Please design the hub of a mower's front caster wheel. It runs on a fixed axle held from one side by an arm; the arm's inner face is the datum.

- Axle: 8 mm, with a 12 mm collar from 0 to 15 mm and a retaining clip at 46.2 mm.
- Bearings: two 8 x 22 x 7 mm, at 15 to 22 mm and 39 to 46 mm.
- Tyre: rubber, 44 mm wide, 76.3 mm bore when relaxed, with a bead 5.4 mm wide and 1.5 mm high round the middle of the bore. It should be stretched by about 2 percent.
- The tyre's middle must run 24 mm from the arm, in line with the swivel.

A bump gives 100 N at the tread. Expect damp grass and grit. Quantity: two a year.

With its middle 24 mm from the arm, a 44 mm hub runs from 2 to 46 mm, so the bearings can't sit symmetrically. The outer one is flush with the outer face. The inner one lies deep, at 13 to 20 mm from the hub's arm side, and the axle's collar reaches in to meet it. A 17 mm web with an 18 mm hole gives both outer rings a shoulder.

I turn it from acetal, which damp grass doesn't corrode. The seats are 21.91 mm, a 0.09 mm press for 22 mm bearings: acetal gives, and a metal-style fit would come loose. The 100 N bump splits into 77 N on the inner bearing and 23 N on the outer, little for this size.

The rim is 78 mm across, which stretches the tyre by 2.2 percent. A groove 6 mm wide and 1.5 mm deep takes its bead and stops it creeping sideways. The arm side is dished by 3 mm.

The part in FreeCAD (millimetres):

```python
"""Caster hub. z = 0 is its arm side, 2 mm from the arm's inner face, and z runs away from the arm."""

import FreeCAD as App
import Part
from FreeCAD import Vector

BEAD_W, BEAD_H = 6, 1.5  # each tyre has a bead in a groove of its rim
CASTER_W = 44
CASTER_HUB_R = 39
CASTER_BEARING, CASTER_FIT = (8, 22, 7), 0.09  # 608, and its interference in the hub
CASTER_DISH = (35, 3)  # radius and depth of the hub's hollow side
PIN_SPAN = 31


def spin(profile):
    """Revolves (radius, z) points about z."""
    points = [Vector(r, 0, z) for r, z in profile]
    face = Part.Face(Part.makePolygon(points + points[:1]))
    return face.revolve(Vector(0, 0, 0), Vector(0, 0, 1), 360)


def band(r, middle, width, depth):
    """A groove or bead that reaches so far in from a radius."""
    return spin([(r + dr, middle + s * width / 2) for dr, s in ((-depth, -1), (1, -1), (1, 1), (-depth, 1))])


CASTER_HUB_OUTSIDE = [(CASTER_HUB_R - 1, 0), (CASTER_HUB_R, 1), (CASTER_HUB_R, CASTER_W - 1), (CASTER_HUB_R - 1, CASTER_W)]
HUB_BORE_R, HUB_WEB = (CASTER_BEARING[1] - CASTER_FIT) / 2, (CASTER_W - PIN_SPAN + CASTER_BEARING[2], CASTER_W - CASTER_BEARING[2])
CASTER_HUB_INSIDE = [
    (CASTER_DISH[0] + 1, 0), CASTER_DISH, (HUB_BORE_R + 0.5, CASTER_DISH[1]), (HUB_BORE_R, CASTER_DISH[1] + 0.5), (HUB_BORE_R, HUB_WEB[0]), (9, HUB_WEB[0]),
    (9, HUB_WEB[1]), (HUB_BORE_R, HUB_WEB[1]), (HUB_BORE_R, CASTER_W - 0.5), (HUB_BORE_R + 0.5, CASTER_W),
]

hub = spin(CASTER_HUB_OUTSIDE + CASTER_HUB_INSIDE[::-1])
hub = hub.cut(band(CASTER_HUB_R, CASTER_W / 2, BEAD_W, BEAD_H))

result = hub
Part.show(result)
```
